100 a year of the coaxial line's outer wall, please. The line takes 10 kW at 2.45 GHz from the waveguide down to the reactor's lid, round a Ø26 inner conductor.

Heights are from the floor of the lid's recess, angles from the guide's cross direction. The recess is Ø104.1 and 6 mm deep, with a Ø46 bore and six M6 threads on Ø88 from 40°. The lid is water-cooled stainless steel, and its hose joints may drip.

At 80 mm lies a plate, 10 mm thick, with a Ø56 bore and four countersunk M5 holes on Ø88 from 55°. The guide's wall follows with the same bore, and its inner face is at 99.4 mm. A canted-coil ring, 3 mm wide and 2.6 high as fitted, takes the current into that wall. None may cross the plate's faces.

The plate presses down with an estimated 3 kN.

This piece is a conductor and a column in one. I turn it from 304L hollow bar. Like the lid, it can get wet without a coating. Steel costs some loss, but little on a matched 34 Ω line: 10 000 / 34 × 0.083 Ω × 99 / (π × 46) = 17 W, more with reflections, into the cooled lid.

The bore is Ø46, flush with the lid's. The Ø70 tube carries 3000 / 2187 = 1.4 N/mm², and leaves 4 mm beside the heads of the M6 screws. The foot, Ø104 × 6, fills the recess and is centred by it. The upper flange is 8 mm thick, for the M5 threads.

A Ø55.9 spigot goes on through plate and wall and ends level with the guide's inside, so the plate's faces stay free of current. The contact ring's groove lies 3.5 mm below its tip. Its root is 56 − 2 × 2.6 = 50.8 mm, which leaves 2.4 mm of wall.

The model, in CadQuery:

```python
"""Outer conductor."""

import cadquery as cq

LID_TOP = 1312
CONTACT_COIL = 3
CONTACT_SQUEEZE = 0.4
CONTACT_GROOVE = 3.4
COAX_D, COAX_BORE, COAX_FLANGE, COAX_SCREWS, COAX_FOOT = 70, 46, 104, 88, 6  # the bore carries one mode only, up to 2.7 GHz
COAX_SPIGOT, CONTACT_IN = 56, 3.5  # the outer conductor reaches through the guide's wall; the contact rings lie so far from its inside
GUIDE_Z = 1427
GUIDE_BORE = (86.36, 43.18)
GUIDE_H = 62
LOWER_SADDLE_T = 10
SADDLE_Z = GUIDE_Z - GUIDE_H / 2 - LOWER_SADDLE_T

COAX_CONTACT_Z = GUIDE_Z - (GUIDE_BORE[1] + 2 * CONTACT_IN) / 2


def disc(d, z0, z1):
    return cq.Workplane("XY", origin=(0, 0, z0)).circle(d / 2).extrude(z1 - z0)


def flange(z0, z1):
    return disc(COAX_FLANGE, z0, z1).edges("%CIRCLE").chamfer(0.5)


def contact_root(track):
    """The groove of a contact ring that presses on a track of that diameter."""
    return track - 2 * (CONTACT_COIL - CONTACT_SQUEEZE)


def contact_groove(track, z):
    return (
        cq.Workplane("XY", origin=(0, 0, z - CONTACT_GROOVE / 2))
        .circle(track / 2)
        .circle(contact_root(track) / 2)
        .extrude(CONTACT_GROOVE)
    )


def drill(count, start, z, d, depth):
    """Holes on the screw circle that go down from z."""
    return (
        cq.Workplane("XY", origin=(0, 0, z))
        .polarArray(COAX_SCREWS / 2, start, 360, count)
        .circle(d / 2)
        .extrude(-depth)
    )


foot = LID_TOP - COAX_FOOT
h, tip = SADDLE_Z - foot, GUIDE_Z - GUIDE_BORE[1] / 2 - foot
spigot = disc(COAX_SPIGOT - 0.1, h, tip).faces(">Z").edges().chamfer(0.5)
tube = (
    disc(COAX_D, 0, h)
    .union(flange(0, COAX_FOOT))
    .union(flange(h - 8, h))
    .union(spigot)
    .cut(contact_groove(COAX_SPIGOT, COAX_CONTACT_Z - foot))
    .cut(disc(COAX_BORE, 0, tip))
    .cut(drill(6, 40, COAX_FOOT, 6.6, COAX_FOOT))
    .cut(drill(4, 55, h, 5, 8))  # M5
)

result = tube
```
